Technicians reach the wiring in the trainer's control console from below, so its underside must come off. Design that closing part.

The opening is L-shaped. From the outer rear corner, measure forward and inboard: an arm 50 mm wide runs forward, and from 45 mm on it widens to a head 220 mm wide that ends at 150 mm. These sizes are taken over the outsides of the walls, which are 1.5 mm sheet, and the two front corners have a 24 mm outside radius. At the rear the arm meets the front face of the console's upright, which runs on downward from there.

Five tabs with M4 threads lie level with the walls' lower edge, at (14, 15.5), (112, 15.5), (134.5, 40), (134.5, 180) and (60.5, 180).

Three panel sockets with 16 mm threads and 22 mm flanges go through it. Their plugs hang below and are screwed on by hand, and someone will tug the cables. One per machine, 300 a year.

Walls and tabs end in one plane, so a flat plate closes the box and needs no fold. I use the same 1.5 mm DC01 as the walls around it, laser-cut and powder-coated by itself, because it comes off.

It covers the walls' edges and follows their outline, with the 24 mm front corners, so no rim stands out to catch a sleeve. At the rear it stops 0.5 mm short of the upright, which lets it drop straight down. Five 4.5 mm holes meet the M4 tabs.

The sockets have 16.2 mm holes at (44, 25), (108, 50) and (68, 64). The closest two are 42 mm apart, which leaves 20 mm between 22 mm rings for fingertips. The first two lie about 30 mm from a screw, so a tug on their cables does not bow the sheet far. The third is 65 mm from the nearest screw, and there it will bow more. The sockets come away with the plate, and their wires need enough slack for that.

The model, in build123d:

```python
"""Console bottom."""

from functools import cache
from build123d import *

CLEAR = {3: 3.4, 4: 4.5, 5: 5.5, 6: 6.6, 8: 9, 12: 13.5}  # ISO 273 clearance holes
TAB_REACH = 14
CONSOLE_T = 1.5
CONSOLE_L = 150
NOSE_R = 24
ARM_W, HEAD_W, HEAD_U = 50, 220, 45
SOCKETS, SOCKET_D = [(44, 25), (108, 50), (68, 64)], 16  # GX16 panel sockets
CONSOLE_TABS = [(14, CONSOLE_T + TAB_REACH, 90), (112, CONSOLE_T + TAB_REACH, 90), (CONSOLE_L - CONSOLE_T - TAB_REACH, 40, 180),
                (CONSOLE_L - CONSOLE_T - TAB_REACH, HEAD_W - 40, 180), (HEAD_U + CONSOLE_T + TAB_REACH, HEAD_W - 40, 0)]


def outline(*corners):
    """A face through corners (x, y), or (x, y, radius) where they are rounded."""
    with BuildSketch() as sketch:
        Polygon(*[corner[:2] for corner in corners], align=None)
        for x, y, *radius in corners:
            if radius and radius[0]:
                fillet(sketch.vertices().sort_by_distance((x, y, 0))[0], radius[0])
    return sketch.sketch


def console_plan(rear, inset):
    """The head and its arm from above."""
    near, far, nose = inset, HEAD_W - inset, CONSOLE_L - inset
    return outline((rear, near), (nose, near, NOSE_R - inset), (nose, far, NOSE_R - inset), (HEAD_U + inset, far), (HEAD_U + inset, ARM_W - inset, 2 + inset), (rear, ARM_W - inset))


@cache
def make_console_bottom():
    with BuildPart() as bottom:
        extrude(console_plan(0.5, 0), -CONSOLE_T)
        with Locations(SOCKETS):
            Hole((SOCKET_D + 0.2) / 2)
        with Locations([tab[:2] for tab in CONSOLE_TABS]):
            Hole(CLEAR[4] / 2)
    return bottom.part


result = make_console_bottom()
```
